This part joins a 400 W servo motor to its machine and holds the front bearing. Datum: mounting face z = 0, plus toward the machine.

- Machine: pilot 50 h7 x 3; 60 mm square face; four M5 socket screws from behind on a 70 mm circle, heads 8.5 mm.
- Bearing 35 mm across, z = -12 to -2, free to slide; 274 N radial.
- Seal cap: 46.44 mm disc seated at z = +0.3, spigot 34.94 x 0.9, O-ring 35 x 1; three M2 screws on a 41 mm circle reach z = -2.9. No oil may pass.
- Stator face at z = -11, with a 58 mm centring bore 1.5 deep; torque 3.82 Nm.
- Winding: 40 mm inside; outside 55.6 mm to z = -10, then 55.3 to z = -6.2; 49 W of heat, partly through a 54 x 41 x 1 pad squeezed to 0.8.
- M2.5 ties at (-27, ±17) and (17, ±27), 6 mm washers seated at z = -4.5.
- 2.5 mm spring pins at (-17, ±27), entering 4 mm.
- 20,000 a year.

Heat, a complex inside and 20,000 a year point to die-cast A380, turned on both sides for the fits.

The flange is 7.5 mm thick. Behind it the corners are relieved to clear the M5 heads. A 57.94 mm spigot, 1.3 long, centres the stator. The bearing seat is a plain 35 mm bore, open to the rear, so the outer ring can slide.

Around it lies a cored room, 56.2 mm at its mouth with 2° of draft, which clears the winding. Its floor at z = -5.4 leaves the pad 0.8 mm. The hub between room and bearing is 1.9 mm thick near the mouth.

The O-ring gets a gland 0.8 deep, a squeeze of one fifth. The M2 holes are drilled to z = -4.2 and stay blind, with 1.2 mm of metal left, so oil cannot follow the threads. The tie heads sink into side notches, 6.4 wide and 4.5 deep, below the mounting face.

CAD program (CadQuery, mm):

```python
"""Front bell."""

import math
import cadquery as cq

FRAME, FLANGE_T, FLANGE_R = 60, 7.5, 5.2
MOUNT_PCD, MOUNT_HOLE = 70, 5.5  # servo flange 60: four M5 screws
SINK = 0.4  # the mounting holes are countersunk from behind
PILOT_D, PILOT_H = 50, 3  # servo flange 60: pilot 50 h7
LUG, RELIEF_R, LUG_R = 20.2, 4.6, 2.5  # the corner reliefs clear M5 socket heads and their key
DRAFT = 1
LEAD_IN = 0.3
SLIP = 0.03
LAM = 0.5
END_LAMS = 3
STACK_FRONT = -11
CORE_FRONT = STACK_FRONT - END_LAMS * LAM
SPIGOT_D, SPIGOT_H, ROOM_D, ROOM_DRAFT, ROOM_R = 58, 1.3, 56.2, 2, 0.8  # the spigot fits the stator's centring bore
LUG_OUT, LUG_SIDE = 27, 17
TIES = [(-LUG_OUT, LUG_SIDE), (-LUG_OUT, -LUG_SIDE), (LUG_SIDE, LUG_OUT), (LUG_SIDE, -LUG_OUT)]
DOWELS = [(-LUG_SIDE, LUG_OUT), (-LUG_SIDE, -LUG_OUT)]
TIE_HOLE = 2.9
NOTCH_W = 6.4
NOTCH_DEEP = 4.5
DOWEL_D = 2.5
DOWEL_IN = 4
FRONT_RING_H = 6.3
HEAT_PAD_FITTED = 0.8
FRONT_BEARING = (17, 35, 10, 23, 10)
FRONT_HUB_D, RECESS_D, RECESS_Z = 38.8, 46.5, 0.3
FRONT_WEB = CORE_FRONT + FRONT_RING_H + HEAT_PAD_FITTED
CAP_PCD = 41
CAP_M = 2
CAP_TAPPED = 3.8
GLAND_W = 1.25
GLAND_DEEP = 0.8


def polar(r, angle):
    return r * math.cos(math.radians(angle)), r * math.sin(math.radians(angle))


def circle_of(d, count, first):
    return [polar(d / 2, first + k * 360 / count) for k in range(count)]


def lean(depth, angle):
    return abs(depth) * math.tan(math.radians(angle))


MOUNTS = circle_of(MOUNT_PCD, 4, 45)
CAP_SCREWS = circle_of(CAP_PCD, 3, 90)


def turned(points):
    """A solid of revolution about Z through (radius, z) points."""
    return cq.Workplane("XZ").polyline(points).close().revolve(360, (0, 0, 0), (0, 1, 0))


def bores(places, d, top, bottom):
    return cq.Workplane("XY", origin=(0, 0, top)).pushPoints(places).circle(d / 2).extrude(bottom - top)


def body_outline():
    """The square with relieved corners that the bell shares with the stator."""
    inner = cq.selectors.BoxSelector((-LUG - 1, -LUG - 1, -1), (LUG + 1, LUG + 1, 1))
    return (
        cq.Sketch()
        .rect(FRAME, 2 * LUG)
        .rect(2 * LUG, FRAME)
        .clean()
        .vertices(inner)
        .fillet(RELIEF_R)
        .reset()
        .vertices(">X or <X or >Y or <Y")
        .fillet(LUG_R)
        .reset()
    )


def bell_room(mouth, floor, hub_d):
    """The cored room for the coil ends."""
    slope = lean(floor - mouth, ROOM_DRAFT)
    half = (
        cq.Sketch()
        .polygon([
            (hub_d / 2, mouth),
            (ROOM_D / 2, mouth),
            (ROOM_D / 2 - slope, floor),
            (hub_d / 2 + slope, floor),
            (hub_d / 2, mouth),
        ])
        .vertices(">Y")
        .fillet(ROOM_R)
        .reset()
    )
    return cq.Workplane("XZ").placeSketch(half).revolve(360, (0, 0, 0), (0, 1, 0))


def spigot(face, way):
    r, tip = (SPIGOT_D - 2 * SLIP) / 2, face + way * SPIGOT_H
    return turned([(0, face), (r, face), (r, tip - way * LEAD_IN), (r - LEAD_IN, tip), (0, tip)])


def front_bell_outside():
    square = cq.Sketch().rect(FRAME, FRAME).vertices().fillet(FLANGE_R).reset()
    flange = cq.Workplane("XY").placeSketch(square).extrude(FLANGE_T, taper=DRAFT)
    body = cq.Workplane("XY").placeSketch(body_outline()).extrude(-STACK_FRONT, taper=DRAFT)
    return flange.union(body).mirror("XY")


pilot, seat, tip, gland = PILOT_D / 2 - 0.005, FRONT_BEARING[1] / 2, STACK_FRONT - SPIGOT_H, RECESS_Z - GLAND_DEEP
part = (
    front_bell_outside()
    .union(turned([(0, 0), (pilot, 0), (pilot, PILOT_H - 0.5), (pilot - 0.5, PILOT_H), (0, PILOT_H)]))
    .union(spigot(STACK_FRONT, -1))
    .cut(bell_room(tip, FRONT_WEB, FRONT_HUB_D))
)

# Recess for the seal cap, gland for its O-ring, and the seat in which the front bearing floats
part = part.cut(turned([
    (0, PILOT_H), (RECESS_D / 2 + LEAD_IN, PILOT_H), (RECESS_D / 2, PILOT_H - LEAD_IN), (RECESS_D / 2, RECESS_Z),
    (seat + GLAND_W, RECESS_Z), (seat + GLAND_W, gland), (seat + LEAD_IN, gland), (seat, gland - LEAD_IN),
    (seat, tip + 0.5), (seat + 0.5, tip), (0, tip),
]))

for x, y in TIES:
    if abs(x) > abs(y):
        centre, angle = (x + math.copysign(NOTCH_W, x), y), 0
    else:
        centre, angle = (x, y + math.copysign(NOTCH_W, y)), 90
    part = part.cut(cq.Workplane("XY").center(*centre).slot2D(3 * NOTCH_W, NOTCH_W, angle).extrude(-NOTCH_DEEP))

part = part.cut(bores(TIES, TIE_HOLE, 0, STACK_FRONT))
part = part.cut(bores(MOUNTS, MOUNT_HOLE, 0, -FLANGE_T))

# Countersinks of 90 degrees
sink = turned([
    (0, -FLANGE_T), (MOUNT_HOLE / 2 + SINK, -FLANGE_T), (MOUNT_HOLE / 2, -FLANGE_T + SINK), (0, -FLANGE_T + SINK),
])
for x, y in MOUNTS:
    part = part.cut(sink.translate((x, y, 0)))

part = (
    part
    .cut(bores(CAP_SCREWS, CAP_M, RECESS_Z, RECESS_Z - CAP_TAPPED))
    .cut(bores(CAP_SCREWS, 0.8 * CAP_M, RECESS_Z, RECESS_Z - CAP_TAPPED - 0.7))
    .cut(bores(DOWELS, DOWEL_D, STACK_FRONT + DOWEL_IN + 0.5, STACK_FRONT))
)

result = part
```
